The back of a wall charger's sealed electronics module hangs it in the base after an 8 mm slide down. In mm across from the middle, up from the lowest edge and forward from the rear face, the front shell's rim, 2.2 thick, runs 1.7 inside (±36, 0), (±72, 19), (±72, 187) and ends 4.3 forward, with screw seats 10 forward at (±42, 17), (±59, 27), (±60, 103/175); 5 mm pins with collars 5 forward stand at (0/±20/±40, 147) on a board 7 forward, whose leads stick out behind it in rows 92, 106 and 134 up; ten catches 4 wide, 3.2 forward, reach 6.7 up from their stops at (±74.2, 29 to 161 by 33) and hold with ≤53 N each. A foam ring 95 by 57 presses on the rear face round (0, 134), a tag reader is bonded inside at (-38, 32), a 10 mm vent membrane sits at (38, 32), a padlock passes at (63, 191.5), and 100,000 a year face rain at -30 to +40 °C.

Everything that leaves the module at the back passes this shell, so each opening gets its own seal. I mould it in PC V0, 2.2 mm thick.

A groove round the edge takes the front shell's rim and a foam gasket 3 mm high, squeezed to 4.3 - 2.2 = 2.1 mm, or by 30%. Each pin runs through a gland of 8.1 mm, which leaves about 1.56 mm for an O-ring 2 mm thick. The eight screw posts are blind, so no screw pierces the back. The vent is a 4 mm hole under the membrane.

Ten lugs, 3 mm thick and 8 mm long, stand out at the sides. A ramp at the lower end finds the catch and leaves 5.1 mm at full thickness. Counting only that, 53 N at the catch's middle gives 53 · 2.2 / (5.1 · 3² / 6) = 15 MPa, well below PC's yield.

Four cross-ribs, 4.3 mm high, keep the back flat against the foam ring and end 0.5 mm short of the board.

CAD program (build123d, mm):

```python
"""Rear shell: X across from the middle, Y up, Z forward. The lowest edge lies at Y = 37, the rear face at Z = 28."""

from math import radians, tan
from build123d import *

RIB_DRAFT = 0.6
PILOT = 2.4
CATCH_YS = range(66, 199, 33)
CATCH_X = 74.2
CATCH_W = 4
CATCH_L = 7
LUG_T = 3
PADLOCK = (63, 228.5)
PADLOCK_D = 5
POLE_PITCH = 20
POLES = [k * POLE_PITCH for k in range(-2, 3)]
PIN_Y = 184
PIN_D = 5
COLLAR_D = 9
COLLAR_T = 2
PIN_CORD = 2
MODULE_Z = 28
SHELL = 2.2
MODULE, MODULE_R = [(36, 37), (72, 56), (72, 224)], 9
RIM_Z = 34.7
GROOVE = (1.4, 4.2)
RIM_W = 5.8
WELLS = [(side * x, y) for x, y in ((42, 54), (59, 64), (60, 140), (60, 212)) for side in (-1, 1)]
WELL_Z, WELL_GLAND_D, WELL_GLAND_H = 38, 5.3, 0.8  # for O-rings of 3 x 1
POWER_Z = 35
BACK_RIB_YS, BACK_RIB_T, BACK_RIB_Z = (123, 138, 150, 162), 1.6, 34.5  # keep the back flat on the foam ring, between the board's rows of leads
BREATHER, BREATHER_D, MEMBRANE_D, MEMBRANE_T = (38, 69), 4, 10, 0.3  # balances the sealed module's pressure
CUT = Mode.SUBTRACT


def slope(angle):
    return tan(radians(angle))


def both_sides(half):
    return [*half, *((-x, *rest) for x, *rest in reversed(half))]


def post(d, z0, z1, mode=Mode.ADD, draft=RIB_DRAFT):
    """A round boss or cored hole, d across at z0, that narrows toward z1."""
    h = abs(z1 - z0)
    add(Solid.make_cone(d / 2, d / 2 - h * slope(draft), h, Plane((0, 0, z0), x_dir=(1, 0, 0), z_dir=(0, 0, z1 - z0))), mode=mode)


def rib(w, h, z0, z1, mode=Mode.ADD, draft=RIB_DRAFT):
    """A rib or cored slot, w by h at z0, that narrows toward z1."""
    foot = Face.make_rect(w, h, Plane((0, 0, z0), x_dir=(1, 0, 0), z_dir=(0, 0, z1 - z0)))
    add(Solid.extrude_taper(foot, (0, 0, z1 - z0), draft), mode=mode)


def rounded(corners, grow=0):
    with BuildSketch() as outline:
        Polygon(*[c[:2] for c in corners], align=None)
        for x, y, r in corners:
            fillet(outline.vertices().sort_by_distance((x, y))[0], r)
        if grow:
            offset(amount=grow)
    return outline.sketch


def module_outline(inset, z=0):
    return Pos(0, 0, z) * rounded([(x, y, MODULE_R) for x, y in both_sides(MODULE)], -inset)


floor, seat_top = MODULE_Z + SHELL, POWER_Z - COLLAR_T - 0.2
with BuildPart() as shell:
    extrude(module_outline(0, MODULE_Z), amount=RIM_Z - MODULE_Z, taper=RIB_DRAFT)
    extrude(module_outline(GROOVE[0], RIM_Z), amount=floor - RIM_Z, taper=RIB_DRAFT, mode=CUT)
    extrude(module_outline(GROOVE[1], floor), amount=RIM_Z - floor, taper=RIB_DRAFT)
    extrude(module_outline(RIM_W, RIM_Z), amount=floor - RIM_Z, taper=RIB_DRAFT, mode=CUT)
    with Locations(*[(0, y) for y in BACK_RIB_YS]):
        rib(2 * MODULE[1][0] - GROOVE[1] - RIM_W, BACK_RIB_T, floor, BACK_RIB_Z)
    with BuildPart(mode=Mode.PRIVATE) as lug:  # its ramp finds the catch and draws the module onto the foam ring
        rib(CATCH_W + 2, CATCH_L + 1, MODULE_Z, MODULE_Z + LUG_T)
        top = lug.faces().sort_by(Axis.Z)[-1]
        chamfer(top.edges().sort_by(Axis.Y)[0], 2.8, 1.2, reference=top)
    with Locations(*[(side * CATCH_X, y + CATCH_L / 2 + 0.5) for side in (-1, 1) for y in CATCH_YS]):
        add(lug.part)
    with Locations(PADLOCK):
        with Locations((0, -1)):
            rib(10, 11, MODULE_Z, floor)
        Hole(PADLOCK_D / 2, 40)
    with Locations(*WELLS):
        post(WELL_GLAND_D + 2.5, floor, WELL_Z)
        post(WELL_GLAND_D, WELL_Z, WELL_Z - WELL_GLAND_H, CUT)
        post(PILOT, WELL_Z, floor - 0.5, CUT)
    with Locations(*[(x, PIN_Y) for x in POLES]):  # O-ring glands round the pins
        post(COLLAR_D + 2, floor, seat_top)
        post(PIN_D + 1.56 * PIN_CORD, seat_top, floor, CUT)
        post(PIN_D + 0.6, floor, MODULE_Z, CUT)
    with Locations(BREATHER):
        post(MEMBRANE_D + 0.6, floor, floor - MEMBRANE_T, CUT)
        post(BREATHER_D, floor, MODULE_Z, CUT)

result = shell.part
```
